On top of a microscope's head, this piece holds the camera on the optical axis and lets it be focused by 3.5 mm up or down. Measured from the head's roof, a fixed foot offers an inside thread of 25 x 0.75 mm from 23 to 33 mm, with a lens below it that must not be touched under 21 mm, and a lock collar with 8 mm of the same thread rests on the foot at 33 mm. At mid focus a C-mount adapter, bored 25.45 mm and 11 deep, slips over the upper end and seats 119 mm up, held by a side screw at 114 mm; without the adapter, cameras with a 23.2 mm plug up to 30 mm long go into the same end. Indoor use, 3,000 a year.

A long, light tube with a thread at one end and a close bore at the other is a turning job. 6061 aluminium keeps weight off the head, and black anodising cuts glare.

The thread runs from 25 to 43 mm. At mid focus 8 mm sit in the foot; raised by 3.5 mm, 4.5 mm still hold. Lowered by 3.5 mm, the end stands at 21.5 mm, clear of the lens, and the collar still has 6.5 mm of thread. A 23.8 mm relief ends the thread.

The 21 mm bore opens at 85 mm to 23.2 mm. That gives a seat 34 mm deep for the plug and a ledge under it.

Outside, the top 16 mm are 25.4 mm across, 0.05 mm under the adapter's bore. The adapter rests on the end face, so its height doesn't depend on the screw. The wall there is 1.1 mm, the thinnest of the tube. Two bands of 27.6 and 26.6 mm lie below.

CAD program (OpenSCAD, mm):

```openscad
// Camera tube.

$fn = 96;

// (r, z) corners from z upward. A step is [diameter, up to z].
function contour(z, steps) = [
    for (i = [0 : len(steps) - 1])
        each [[steps[i][0] / 2, i == 0 ? z : steps[i - 1][1]],
              [steps[i][0] / 2, steps[i][1]]]
];

function reversed(points) = [for (i = [len(points) - 1 : -1 : 0]) points[i]];

function unit(v) = v / norm(v);

// Revolves an outside and a bore about z, and breaks the square outer corners.
module turned(z, outside, bore, edge = 0.3) {
    outer = contour(z, outside);
    ring = concat(outer, reversed(contour(z, bore)));
    n = len(ring);
    corners = [
        for (i = [0 : n - 1])
            let (
                a = ring[(i + n - 1) % n],
                b = ring[i],
                c = ring[(i + 1) % n],
                seat = i > len(outer) && i < n - 1,
                come = unit(b - a),
                go = unit(c - b),
                size = round(min(edge, norm(b - a) / 3, norm(c - b) / 3) * 100) / 100
            )
            each !seat && cross(come, go) > 0.999
                ? [b - come * size, b + go * size]
                : [b]
    ];
    rotate_extrude() polygon(corners);
}

turned(
    25,
    [[25, 43], [23.8, 44.5], [25.6, 87.5], [27.6, 91.5], [26.6, 103], [25.4, 119]],
    [[21, 85], [23.2, 119]]  // 23.2 mm camera seat
);
```
